Two inductive switches watch one arm of a scissor lift: one ends the rise, the other reports the deck down. Design what holds them.

The origin is the top inner edge of the right hull side, a 4 mm steel plate, directly below the first switch. The rise switch's axis is 38 mm above it. The deck-down switch's axis is 62 mm further forward and 65 mm up. Both point straight outward at the arm, whose flat face passes 5.5 mm outboard of the hull side's inner face. Leave a 4 mm sensing gap.

The switches have an M18 body 55 mm long, unthreaded over the front 10 mm, with two nuts 4 mm thick. The arm's edge reaches the first switch moving lengthwise, and the second moving downward. Each needs at least 3 mm of adjustment either way in that direction. Frame bars cross 147 mm forward and 73 mm behind. One per machine, 200 a year.

Both switches can share one upright leaf, which needs a single weld to the hull. I make it from 2.5 mm S235 sheet, laser-cut and bent once. The switches are light and nothing touches them.

The leaf's inner face stands 22 mm inboard of the hull side. The nuts then clamp well behind the unthreaded front of each switch. A foot 22 mm deep is bent outward at the bottom and meets the hull side just under its top edge, along 98.5 mm.

The slots are 27 mm long and 18.4 mm wide, so each switch can move 4.5 mm either way. The rise switch's slot lies lengthwise and the deck-down switch's slot stands upright, each along the motion of the arm's edge that it has to catch. The sensing gap is set with the nuts. The leaf's top slopes down from the higher switch to the lower one, with rounded corners.

The part in CadQuery (millimetres):

```python
"""Sensor tab. Its x and y are the machine's x (rearward) and z (upward); its foot is bent toward the hull's side, at -z.
The brief's origin lies at x = 312, y = 386, z = -22."""

import cadquery as cq

SHEET = 2.5
PLATE = 4
HULL_HALF_W = 260
SENSORS = [(312, 424), (250, 451)]  # x, z
SENSOR_D = 18
SENSOR_SLOT = 27
TAB_Y, TAB_Z, TAB_R = 234, 378, 16  # the tab's inner face and underside
MOUNT_Y = HULL_HALF_W - PLATE  # the hull side's inner face

TAB_X0, TAB_X1 = SENSORS[1][0] - TAB_R, SENSORS[0][0] + SENSOR_SLOT / 2 - SENSOR_D / 2 + TAB_R
TAB_FOOT = MOUNT_Y - TAB_Y


def sensor_leaf():
    """The upright part of the tab, in the machine's x and z. Each switch is set along a slot."""
    (rear_x, rear_z), (front_x, front_z) = SENSORS
    top = front_z + SENSOR_SLOT / 2 - SENSOR_D / 2 + TAB_R
    return (
        cq.Workplane("XY")
        .polyline([(TAB_X0, TAB_Z), (TAB_X1, TAB_Z), (TAB_X1, rear_z + TAB_R), (front_x + TAB_R, top), (TAB_X0, top)])
        .close()
        .extrude(-SHEET)
        .edges("|Z and (not <Y)")
        .fillet(10)
        .pushPoints([SENSORS[0]])
        .slot2D(SENSOR_SLOT, SENSOR_D + 0.4)
        .pushPoints([SENSORS[1]])
        .slot2D(SENSOR_SLOT, SENSOR_D + 0.4, 90)
        .cutBlind(-SHEET)
    )


foot = (
    cq.Workplane("XY", origin=(TAB_X0, TAB_Z, -TAB_FOOT))
    .box(TAB_X1 - TAB_X0, SHEET, TAB_FOOT, centered=False)
)

# the bend, with an inner radius of SHEET
result = (
    sensor_leaf()
    .union(foot)
    .edges("|X and <Y and >Z")
    .fillet(2 * SHEET)
    .edges(cq.selectors.NearestToPointSelector(((TAB_X0 + TAB_X1) / 2, TAB_Z + SHEET, -SHEET)))
    .fillet(SHEET)
)
```
